This front piece of a server's drive tray carries a lever and a release button. In mm: x forward from its back, y right of centre, z up from the underside.
- Size: 104.8 wide, 27.4 high. A 0.15 metal screen wraps it to x 9 above and 10.8 below; its 16 fingers, from y −45.4 at 6.3 pitch, dip into the top.
- Steel tabs 1 thick and 9 high reach in to y ±42; 2.5 × 8 screws enter at y ±45.3, z 13. The rails that the tabs are bent from end at x −0.8, between y ±51.4 and ±52.4, and reach up to z 18.4.
- Upright 4 × 26 pins stand at x 10.5, y −46 (lever) and 25.8 (button).
- The lever, 77 long, leans 3.4° forward and opens 60°. Its claw, z 19.6 to 23.8, swings out on the left and is stopped 7.2 from the pin. Its spring rests at x 5.3, y −33.6, z 5.2.
- The lever's tip takes 50 N.
- The button turns 12° against a 4.6 spring at y 39, z 13.7.
- Air passes; plastics are V-0.

Hinges, stops and spring seats all meet here, so the piece is one injection moulding in V-0 polycarbonate. The mould opens front to back with 0.6° of draft. Side cores form the 4.1 mm pin holes from below, and these end blind under the top.

The lever's pin decides the left end. A hand's 50 N becomes 50 × 77 / 7.2 + 50, about 585 N. A shelf therefore holds the pin directly under and over the claw's slot. The upper seat, 4 × 1.9 mm, takes half the load at about 38 MPa. A wall behind the slot stops the claw at 60°.

Screw bosses 5.2 mm across are tied by 1.8 mm webs to the side walls and nearby ribs, which holds the steel tabs square.

A long rib stops the pressed button, and a slot in it seats the spring on a flat spigot. Another rib is notched for the lever spring's leg. Sixteen grooves give the screen's fingers room, and the open mouth lets air through.

CAD program (CadQuery, mm):

```python
"""Bezel."""

import math

import cadquery as cq

SIDES = (-1, 1)
SHEET = 1.0
BEND_R = 0.8
HALF_W, RAIL_H, HEIGHT = 52.4, 18.4, 27.4  # a drive of 26.1 on the floor stays under the bezel's top
RAIL_IN = HALF_W - SHEET  # inner face of the tray's steel rails
SCREW_Y = 45.3
SCREW_Z = 13
SCREWS = [(side * SCREW_Y, SCREW_Z) for side in SIDES]
TAB_H = 5.6
TAB_END = 42
PADDLE_Y = 49.9
PADDLE_H = 9
FOIL, FOIL_R = 0.15, 0.6
FLANGE_Y = (-48.5, 52)
FLANGE_L = 9
FOOT_L = 10.8  # the bottom flange keeps the pins in, and the fingers of the tray below touch it
FINGER_Y = [-45.4 + 6.3 * i for i in range(16)]
DRAFT, WALL, PLATE, ROOT_R, PLAY = 0.6, 1.8, 2.5, 0.4, 0.3
PARTING, DEPTH = FOOT_L + PLAY, 27
CHAMFER_X, FAR_CORNER_X, KNUCKLE_R = 11.2, 20.7, 1.5
MOUTH_Y = (-48.7, HALF_W - WALL)
SLOT_Z = (19.4, 24)  # the claw's slot
SHELF_Y, SHELF_L, SHELF = -42.3, 14, 2.5  # its floor and roof reach in round the hinge pin
STOP_L, STOP_Y = 3.8, -40  # the open lever's stop
GROOVE_L, GROOVE_W, GROOVE_H = 7.8, 3.4, 0.7  # room under each of the shield's fingers
RIB, RIB_L, SPRING_RIB_Y, MIDDLE_RIB_Y = 1.4, 6.7, -36, -7.5
BOSS_D, BOSS_L, PILOT_D = 5.2, 8, 2.2
TIE_Z = (SCREW_Z - WALL / 2, SCREW_Z + WALL / 2)  # the bosses' webs
PIN_D, PIN_L, PIN_CHAMFER, PIN_FLOAT = 4, 26, 0.4, 0.2  # ISO 2338
PIN_HOLE = PIN_D + 0.1
PIVOT = cq.Vector(10.5, -46)
LEAN = 3.4
OPEN = 60
FACE = 11
BACK = 7.2
GAP = 0.5
TIP_LAND = 0.5
HEEL_Y, TIP_Y = (-1.8, 0.9), (74.2, 77.1)  # at the back, at the face
WEB_Z = PLATE + PLAY
LUG = 2
HUB_R = 3.4
CLAW = [(-4.5, 0), (-4.5, -9.1), (-1.6, -10.4, 1), (0.5, -10.4, 0.5), (-0.6, -6.2, 0.8), (3, -5.6, 3), (5.3, -3.6, 0.8)]
BUTTON_AT = cq.Vector(PIVOT.x, 25.8)
PRESS = 12
BUTTON_GAPS = (1.4, 2.3)  # to the lever's tip and to the bezel's side
BUTTON_WALL = 2.5
SEAT_Y = 39
SEAT_Z = HEIGHT / 2
SEAT_W = 5.4
SPIGOT_W = 3
SPIGOT_L = 1.5
WIRE = 0.6
WIND_R = 2.5
WIND_Z, LEG_ANGLE, LEG_SEAT = 5.2, -78, 1  # the wire's heading into the coil


def turned(vector, angle):
    """A vector in plan, turned about Z by an angle in degrees."""
    c, s = math.cos(math.radians(angle)), math.sin(math.radians(angle))
    return cq.Vector(vector.x * c - vector.y * s, vector.x * s + vector.y * c)


def rectangle(u0, u1, v0, v1):
    """Corners of a rectangle."""
    return [(u0, v0), (u1, v0), (u1, v1), (u0, v1)]


def upright(corners, z0=0, z1=HEIGHT):
    """A prism over an outline in plan."""
    return cq.Workplane("XY", origin=(0, 0, z0)).polyline(corners).close().extrude(z1 - z0)


def drafted(x0, x1, y0, y1, z0, z1, radius=0):
    """A block with the section (y0, y1, z0, z1) at x0, rounded at y1, which narrows by the draft toward x1."""

    def section(inset):
        sketch = cq.Sketch().rect(abs(y1 - y0) - 2 * inset, z1 - z0 - 2 * inset)
        return sketch.vertices(">X").fillet(radius - inset).reset() if radius else sketch

    end = section(abs(x1 - x0) * math.tan(math.radians(DRAFT))).moved(cq.Location((0, 0, x1 - x0)))
    return (
        cq.Workplane("YZ", origin=(x0, (y0 + y1) / 2, (z0 + z1) / 2))
        .placeSketch(section(0), end)
        .loft()
    )


def swung(x, y, angle=0):
    """Where a point of the lever lies in the bezel when the lever is open by this angle."""
    return PIVOT + turned(cq.Vector(x, y), -LEAN - angle)


def spring_leg():
    """The torsion spring's leg in plan, about the pivot: tip in the bezel's rib, start of the coil."""
    into = turned(cq.Vector(1, 0), LEG_ANGLE)
    start = turned(into, -90) * WIND_R
    back = (SPRING_RIB_Y + RIB + LEG_SEAT - PIVOT.y - start.y) / into.y
    return start + into * back, start


def button_face():
    """Both ends of the button's face, and the step from its face to its back."""
    nose = swung(FACE, TIP_Y[1] + BUTTON_GAPS[0])
    corner = cq.Vector(FAR_CORNER_X + WALL / 2, MOUTH_Y[1] - BUTTON_GAPS[1])
    return nose, corner, turned((corner - nose).normalized(), 90) * BUTTON_WALL


def bezel_rooms():
    """What opens to the front: the mouth, the claw's slot and the slot for the lever's lower lug."""
    hub, heel = swung(0, -HUB_R - PLAY, OPEN), swung(BACK, HEEL_Y[0] - PLAY, OPEN)
    lug_slot = drafted(DEPTH, 0, -HALF_W - 1, SHELF_Y, PLATE, WEB_Z + LUG + GAP).intersect(
        upright([hub, heel, (DEPTH, -HALF_W), (DEPTH, SHELF_Y), (PIVOT.x, SHELF_Y)])
    )
    return (drafted(DEPTH, 0, *MOUTH_Y, PLATE, HEIGHT - PLATE, ROOT_R),
            drafted(DEPTH, 0, -HALF_W - 1, SHELF_Y + 1, *SLOT_Z), lug_slot)


def bezel_pocket():
    """Cores the hinge corner out from behind, above and below the web of the screw boss."""
    corner = cq.Vector(CHAMFER_X - WALL / 4, WALL - HALF_W)
    end = corner + swung(FACE, HEEL_Y[1]) - cq.Vector(CHAMFER_X, -HALF_W)
    return (
        drafted(0, DEPTH, corner.y, MOUTH_Y[0] + GAP, WALL, SLOT_Z[0] - SHELF)
        .intersect(upright([(0, corner.y), corner, end, (0, end.y)]))
        .cut(drafted(end.x, 0, -HALF_W, 0, *TIE_Z))
    )


def tab_seats():
    return [upright(rectangle(-BEND_R, SHEET, side * (TAB_END - PLAY), side * y), SCREW_Z - (h + GAP) / 2, SCREW_Z + (h + GAP) / 2)
            for side in SIDES for y, h in ((HALF_W, TAB_H), (PADDLE_Y + PLAY, PADDLE_H))]


def pin_holes():
    depth = FOIL + PIN_L + PIN_FLOAT
    return (
        cq.Workplane("XY", origin=(0, 0, -depth))
        .pushPoints([PIVOT, BUTTON_AT])
        .circle(PIN_HOLE / 2)
        .extrude(2 * depth)
        .faces(">Z")
        .edges()
        .chamfer(PIN_CHAMFER)
    )


def screw_cones(diameter):
    """Drafted round cores or bosses at the screws."""
    radius = diameter / 2
    cone = cq.Solid.makeCone(radius, radius - BOSS_L * math.tan(math.radians(DRAFT)), BOSS_L)
    return cq.Workplane("YZ").pushPoints(SCREWS).eachpoint(lambda loc: cone.moved(loc), True)


knuckle = swung(BACK - GAP, HEEL_Y[0] - PLAY)
plan = [(0, -HALF_W), (CHAMFER_X, -HALF_W), knuckle, swung(BACK - GAP, TIP_Y[0] + GAP),
        swung(FACE, TIP_Y[1] + TIP_LAND + GAP + PLAY), (FAR_CORNER_X, HALF_W), (0, HALF_W)]
mouth, claw_slot, lug_slot = bezel_rooms()
envelope = (
    upright(plan)
    .edges(cq.selectors.NearestToPointSelector((knuckle.x, knuckle.y, HEIGHT / 2)))
    .fillet(KNUCKLE_R)
)
bezel = (
    drafted(PARTING, 0, -HALF_W, HALF_W, 0, HEIGHT)
    .union(drafted(PARTING, DEPTH, -HALF_W, HALF_W, 0, HEIGHT))
    .intersect(envelope)
)

# Seats for the shield's flanges, chamfered for its bends
seat = (
    drafted(PARTING, 0, -2 * HALF_W, 2 * HALF_W, FOIL, HEIGHT - FOIL)
    .faces("<X")
    .edges()
    .chamfer(FOIL_R - FOIL)
)
foot, flange = (upright(rectangle(0, x + PLAY, FLANGE_Y[0] - PLAY, HALF_W), 0, z)
                for x, z in ((FOOT_L, PLATE), (FLANGE_L, HEIGHT)))
bezel = bezel.cut(foot.union(flange).cut(seat))

# Grooves into which the shield's fingers dip
groove = drafted(0, GROOVE_L, -GROOVE_W / 2, GROOVE_W / 2, HEIGHT - FOIL - GROOVE_H, HEIGHT + 1)
for y in FINGER_Y:
    bezel = bezel.cut(groove.translate((0, y, 0)))
bezel = bezel.cut(mouth).cut(lug_slot).cut(bezel_pocket())

# Two pads bear on the rails' ends and keep the tabs from twisting
for side in SIDES:
    bezel = bezel.union(upright(rectangle(-BEND_R, 0, side * (RAIL_IN - PLAY), side * (HALF_W - 0.2)), SHEET, RAIL_H))

# Ribs: one seats the lever's spring, and the button's tail rests on another
for y in (SPRING_RIB_Y, MIDDLE_RIB_Y, BUTTON_AT.y + (WALL + RIB) / 2, SCREW_Y):
    roots = cq.selectors.BoxSelector((1, y - RIB, PLATE), (RIB_L - 1, y + RIB, HEIGHT - PLATE))
    bezel = (
        bezel.union(drafted(0, RIB_L, y - RIB / 2, y + RIB / 2, WALL, HEIGHT - WALL))
        .edges(roots)
        .fillet(ROOT_R)
    )
bezel = bezel.union(drafted(0, RIB_L, -SCREW_Y - RIB / 2, -SCREW_Y + RIB / 2, WALL, SLOT_Z[0] - 1))
tip, start = spring_leg()
bezel = bezel.cut(
    cq.Workplane(cq.Plane(PIVOT + tip + cq.Vector(0, 0, WIND_Z), start - tip, cq.Vector(0, 0, 1)))
    .center(0, -WIRE / 2)
    .box(4 * RIB, 2 * RIB, LEG_SEAT, centered=(False, False, True))
)

# A long rib stops the pressed button; its slot seats the button's spring on a flat spigot
*ends, inward = button_face()
pressed = [BUTTON_AT + turned(end + inward - BUTTON_AT, PRESS) for end in ends]
faces = (SEAT_Y - WALL / 2, SEAT_Y + WALL / 2)
bezel = bezel.union(
    drafted(0, DEPTH, *faces, WALL, HEIGHT - WALL)
    .intersect(upright([(0, pressed[0].y), *pressed, (0, pressed[1].y)]))
    .cut(drafted(DEPTH, RIB_L, 0, HALF_W, SEAT_Z - SEAT_W / 2, SEAT_Z + SEAT_W / 2))
    .union(drafted(0, RIB_L + SPIGOT_L, *faces, SEAT_Z - SPIGOT_W / 2, SEAT_Z + SPIGOT_W / 2))
)

# The hinge pin bears close under and over the claw, in double shear; a wall stops the open lever
bezel = bezel.union(drafted(0, SHELF_L, MOUTH_Y[0] - GAP, SHELF_Y, SLOT_Z[0] - SHELF, HEIGHT - WALL)).cut(claw_slot)
tip, root = swung(*CLAW[1], OPEN), swung(CLAW[1][0], CLAW[1][1] + STOP_L, OPEN)
bezel = bezel.union(upright([(0, tip.y), tip, root, (root.x, STOP_Y), (0, STOP_Y)], SLOT_Z[0] - WALL, HEIGHT - WALL))

# Screw bosses; a web ties each to the side wall and the next rib, so that it holds the frame's tab square
for side, y in zip(SIDES, (SPRING_RIB_Y, SEAT_Y)):
    bezel = bezel.union(drafted(0, RIB_L, side * HALF_W, y, *TIE_Z).intersect(mouth))
bezel = bezel.union(screw_cones(BOSS_D)).cut(screw_cones(PILOT_D))
for tab_seat in tab_seats():
    bezel = bezel.cut(tab_seat)

# The pins slip in from below and end blind in the top plate
bezel = bezel.cut(pin_holes())

result = bezel
```
